Background: a screed's plow levels concrete ahead of an auger. The auger's motor sticks out past the plow's right-hand wing and would run into concrete that the plow hasn't touched.

Requirements, from the wing's outer face (x outward) and the auger's axis (z up):

- Clear the way for the motor, which follows 261 mm behind, reaches x = 161 and hangs down to z = -50.
- Join the wing, an upright plate 5 mm thick and 160 mm long in the direction of travel, which spans z = -35 to 199.
- Bear a share of the concrete's drag, 1.3 kN per metre of width.
- Stand up to stones and daily washing.
- 60 a year.

The motor sets the size. The blade reaches 180 mm out, 19 mm past the motor's end, and its lower edge lies at z = -55, 5 mm below the motor's lowest point.

A flat 5 mm plate of S355, laser-cut and welded square to the wing, is all it takes. The drag on it is 1.3 × 0.18 = 0.23 kN. At half its reach that bends the root with 21 N m, or 35 MPa over the 145 mm that lies on the wing.

The plate is 165 mm high at the root, where the bending is greatest, and slopes to 65 mm at the tip. The two outer corners have a 5 mm radius.

The part in CadQuery (millimetres):

```python
"""Plow extension. The wing's outer face is x = 0 and outward is -x; the auger's axis lies at z = 500."""

import cadquery as cq

result = (
    cq.Workplane("XZ")
    .polyline([(0, 445), (0, 610), (-180, 510), (-180, 445)])
    .close()
    .extrude(2.5, both=True)
    .edges("|Y and <X")
    .fillet(5)
)
```
